Design the carrying handle for a 38.5 kg underwater vehicle. There are four on each vehicle and we build one a year. Two people may pick it up by two diagonal handles, so allow 190 N on one handle, anywhere along the grip. A crane sling of 7 mm rope is also looped through them.

Each handle stands on two round spacers, 15 mm in diameter and 20 high, at 116 centres on top of a frame rail. An M6 screw comes up through each spacer and stands 13 mm proud of it. Between the spacers, 32 from the middle, the head of another M6 screw and its washer stand 7.6 above the rail. Wet hands, sometimes gloved, will hold it, and it sees salt water.

A hand needs room more than the load needs metal. Legs 15 wide at 116 centres leave 101 between them. With the spacers, the underside of the grip stands 47 above the rail at its ends and 54 in the middle, where it arches by 7. Over the screw head between the legs about 43 is left, which still passes gloved fingers.

The grip is 15 x 13 with 3 mm rounded edges, for the palm and the rope. As a simple beam it sees 190 x 116 / 4 = 5,500 N mm on about 380 mm³, or 14 MPa. That is far below what 6061-T6 can take.

I mill it from flat bar in two set-ups, so that both faces get their rounded edges. Each leg is tapped M6, 18 deep, which takes the 13 mm of screw without bottoming. Black anodising protects it.

The model, in FreeCAD:

```python
"""Handle, drawn on its side: x runs along the rail, y points up, and the feet stand on the spacers at y = 0. PORT points down, out of the feet."""

import math

import FreeCAD as App
import Part
from FreeCAD import Vector

HANDLE_SPAN = 116
HANDLE_HIGH = 40
HANDLE_BAR = 15
HANDLE_ARCH = 7
HANDLE_EDGE = 3
HANDLE_GRIP, HANDLE_CORNER, HANDLE_THREAD = 13, 6, 18
PORT = Vector(0, -1, 0)


def arc(a, b, c):
    return Part.Arc(a, b, c).toShape()


def line(a, b):
    return Part.LineSegment(a, b).toShape()


def flip(p):
    return Vector(-p.x, p.y, p.z)


def arch(half, high):
    """An arch with rounded corners, from x = half to -half: its edges, and the height where its sides start."""
    radius = (half**2 + HANDLE_ARCH**2) / (2 * HANDLE_ARCH)
    middle = Vector(0, high + HANDLE_ARCH - radius, 0)
    x = half - HANDLE_CORNER
    rise = math.sqrt((radius - HANDLE_CORNER) ** 2 - x**2)
    centre = Vector(x, middle.y + rise, 0)
    angle = math.atan2(rise, x)
    side, bend, end = [
        centre + Vector(math.cos(a), math.sin(a), 0) * HANDLE_CORNER for a in (0, angle / 2, angle)
    ]
    edges = [
        arc(side, bend, end),
        arc(end, Vector(0, high + HANDLE_ARCH, 0), flip(end)),
        arc(flip(end), flip(bend), flip(side)),
    ]
    return edges, side.y


def handle_outline():
    out, inner, under = (HANDLE_SPAN + HANDLE_BAR) / 2, (HANDLE_SPAN - HANDLE_BAR) / 2, HANDLE_HIGH - HANDLE_GRIP
    top, out_high = arch(out, HANDLE_HIGH)
    bottom, inner_high = arch(inner, under)
    r = HANDLE_EDGE + 0.5
    m = r * (1 - math.sqrt(0.5))

    def foot(s):
        """The foot on side s, from its outer side to its inner side."""
        return [
            line(Vector(s * out, out_high, 0), Vector(s * out, r, 0)),
            arc(Vector(s * out, r, 0), Vector(s * (out - m), m, 0), Vector(s * (out - r), 0, 0)),
            line(Vector(s * (out - r), 0, 0), Vector(s * (inner + r), 0, 0)),
            arc(Vector(s * (inner + r), 0, 0), Vector(s * (inner + m), m, 0), Vector(s * inner, r, 0)),
            line(Vector(s * inner, r, 0), Vector(s * inner, inner_high, 0)),
        ]

    return Part.Face(Part.Wire(top + foot(-1) + bottom[::-1] + foot(1)[::-1]))


outline = handle_outline()
outline.translate(Vector(0, 0, -HANDLE_BAR / 2))
handle = outline.extrude(Vector(0, 0, HANDLE_BAR))
rims = [e for e in handle.Edges if abs(abs(e.CenterOfMass.z) - HANDLE_BAR / 2) < 1e-4]
handle = handle.makeFillet(HANDLE_EDGE, rims)

for s in (-1, 1):
    base = Vector(s * HANDLE_SPAN / 2, 0, 0)
    handle = handle.cut(Part.makeCylinder(6 / 2, HANDLE_THREAD, base, PORT * -1))
    handle = handle.cut(Part.makeCylinder(5 / 2, HANDLE_THREAD + 3, base, PORT * -1))

result = handle
Part.show(result)
```
